- Fixed body of a hollow robot joint, holding the motor and the rotor's front bearing. 1,500 a year.
- Datum: gear face, z = 0, z rearward; angles from a gear bolt.
- Gear: rim bore 54; eight M3 bolts on a 64 circle, from the front. Its diaphragm lies at z -2.2, open inside 34.8. O-ring 56 x 1 between.
- Bearing 32 x 4, z -2 to 2, pushed forward by a spring's 70 N, within 0.02 of the gear's axis.
- Stator 50 across, z 5.5 to 13.5; windings 48 across from z 2.9. Its key, 5.9 wide, reaches radius 26.5 at z 16.1 to 16.9, 230.5°.
- At z 19.5: board carrier (50 pilot; four M2 on 54, first at 69.5°; 2 mm dowel on 54 at 46.5°) and cover (60 bore, 1.5 overlap; four M2 on 56, first at 5.5°).
- Arm bore 70 H7. Gear reaction 34 N m.

The bearing must run true to the gear, so pilot, face and bores are turned in one chucking, from 6061-T6 bar. It is anodised with the seats masked.

- The 53.995 pilot is 1.8 long and stops 0.4 short of the diaphragm. A 34 mm nose goes on into the gear's opening, so the bearing sits partly inside the gear and saves length. A 1 mm shoulder there takes the spring's 70 N.
- The flange is 9.5 thick, about three diameters of M3 thread.
- The stator stands on a 0.75 ledge. A groove 5 wide and 0.15 deep gives the glue a thicker line that can follow the warming housing.
- The neck's 5 mm wall holds the M2 threads, with 1 mm left outside those on the 56 circle.
- The keyway's round corners begin at radius 26.7, just beyond the key's end, so the key bears on flat flanks.

The part in CadQuery (millimetres):

```python
"""Motor housing."""

from math import cos, radians, sin
import cadquery as cq

FIT, CLOSE_FIT = 0.01, 0.005  # off a pilot, and off one that centres the wave generator in the gear
EDGE = 0.3  # edge breaks and lead-ins
M2 = 2
M3 = 3
DOWEL = 2
CORD, GLAND = 1, 0.8  # O-ring cord, and the depth of its groove
OD, FLANGE_PCD, FLANGE_HOLES = 70, 64, 8
RING_Z, RING_H = 10, 14.5
RIM_T = 2.5
FLANGE_T, NECK_D, HOUSING_H = 9.5, 60, 19.5
RIM_Z = RING_Z + RING_H
HOUSING_Z = RIM_Z + RIM_T
REAR_TURN = 5.5  # cover, board seat and boards, from the flange holes
SCREW_ANGLES = [0, 90, 180, 270]
RIM_BORE = 54
FRONT_BEARING = (25, 32, 4)
FRONT_BEARING_Z = 25
FRONT_SEAT = FRONT_BEARING[1] + CLOSE_FIT
STATOR_D = 50
STACK = 8
STATOR_Z = 32.5
KEY_W = 6
GEAR_PILOT_H, NOSE_D, NOSE_H, LIP_BORE, WINDING_BORE = 1.8, 34, 3, 30, 48.5
FACE_RING_BORE, FACE_GROOVE_W = 56, 1.6
NECK_ROOT = 0.4
GLUE_GROOVE_W, GLUE_GROOVE_DEPTH = 5, 0.15  # a bond line thick enough to follow the housing as it warms
COVER_PCD = 56
SEAT_PCD, SEAT_SCREW_ANGLES = 54, [a + 64 for a in SCREW_ANGLES]
TOP_THREAD, TOP_DRILL = 5.5, 7
TAP_DRILL = {M2: 1.6, M3: 2.5}
LEAD_ANGLE, KEYWAY_END, KEYWAY_DEPTH, CORNER_R = 225, 28.7, 4, 2  # where the motor's terminals stand
DOWEL_ANGLE, DOWEL_DEPTH, DOWEL_PILOT, DOWEL_DRILL = 41, 4.2, 1.8, 5.2  # the board seat goes on in one position only
COLLAR_Z = FRONT_BEARING_Z + FRONT_BEARING[2]


def polar(r, angle):
    return r * cos(radians(angle)), r * sin(radians(angle))


def circle_of(d, angles):
    return [polar(d / 2, a) for a in angles]


def half_section(*corners):
    """The outline of a turned piece from (diameter, z) corners."""
    return cq.Workplane("XZ").polyline([(d / 2, z) for d, z in corners]).close()


def annulus(d, bore, z=0):
    return cq.Workplane("XY", origin=(0, 0, z)).circle(d / 2).circle(bore / 2)


def rims(part, *places):
    """The round edges at these (diameter, z)."""
    return part.edges("%CIRCLE").filter(
        lambda e: any(abs(e.radius() - d / 2) < 1e-4 and abs(e.Center().z - z) < 1e-4 for d, z in places)
    )


def keyway():
    return (
        cq.Workplane("XY")
        .box(1.5 * KEY_W, KEY_W, KEYWAY_DEPTH, centered=(False, True, False))
        .edges("|Z")
        .fillet(CORNER_R)
        .translate((KEYWAY_END - 1.5 * KEY_W, 0, HOUSING_H - KEYWAY_DEPTH))
        .rotate((0, 0, 0), (0, 0, 1), LEAD_ANGLE + REAR_TURN)
    )


def housing_threads():
    return circle_of(COVER_PCD, [a + REAR_TURN for a in SCREW_ANGLES]) + circle_of(SEAT_PCD, [a + REAR_TURN for a in SEAT_SCREW_ANGLES])


seat, floor, shoulder = FRONT_BEARING_Z - HOUSING_Z, COLLAR_Z - HOUSING_Z, STATOR_Z - HOUSING_Z
pilot, neck, bearing = RIM_BORE - CLOSE_FIT, NECK_D - FIT, FRONT_SEAT
housing = half_section(
    (LIP_BORE, -NOSE_H), (NOSE_D, -NOSE_H), (NOSE_D, -GEAR_PILOT_H), (pilot, -GEAR_PILOT_H), (pilot, 0), (OD, 0), (OD, FLANGE_T),
    (neck, FLANGE_T), (neck, HOUSING_H), (STATOR_D, HOUSING_H), (STATOR_D, shoulder), (WINDING_BORE, shoulder),
    (WINDING_BORE, floor), (bearing, floor), (bearing, seat), (LIP_BORE, seat),
).revolve(360, (0, 0, 0), (0, 1, 0))
housing = rims(
    housing, (NOSE_D, -NOSE_H), (pilot, -GEAR_PILOT_H), (OD, 0), (OD, FLANGE_T), (neck, HOUSING_H), (STATOR_D, HOUSING_H), (bearing, floor)
).chamfer(EDGE)
housing = rims(housing, (neck, FLANGE_T)).fillet(NECK_ROOT)

# Fixed flange: M3 on a 64 circle, tapped through
housing = (
    housing.copyWorkplane(cq.Workplane("YX"))
    .polarArray(FLANGE_PCD / 2, 0, 360, FLANGE_HOLES)
    .cskHole(M3, M3 + EDGE, 90, FLANGE_T)
)

# O-ring groove
housing = housing.cut(annulus(FACE_RING_BORE + CORD + FACE_GROOVE_W, FACE_RING_BORE + CORD - FACE_GROOVE_W).extrude(GLAND))
housing = housing.cut(
    annulus(STATOR_D + 2 * GLUE_GROOVE_DEPTH, WINDING_BORE, shoulder + STACK / 2).extrude(GLUE_GROOVE_W / 2, both=True)
)

# Threads for cover and board seat
top = cq.Workplane("XY", origin=(0, 0, HOUSING_H))
housing = housing.copyWorkplane(top).pushPoints(housing_threads()).hole(M2, TOP_THREAD)
housing = housing.copyWorkplane(top).pushPoints(housing_threads()).hole(TAP_DRILL[M2], TOP_DRILL)

# Dowel for the board seat, and keyway for the stator
dowel = [polar(SEAT_PCD / 2, DOWEL_ANGLE + REAR_TURN)]
housing = housing.copyWorkplane(top).pushPoints(dowel).cskHole(DOWEL, DOWEL + EDGE, 90, DOWEL_DEPTH)
housing = housing.copyWorkplane(top).pushPoints(dowel).hole(DOWEL_PILOT, DOWEL_DRILL)
housing = housing.cut(keyway())

result = housing
```
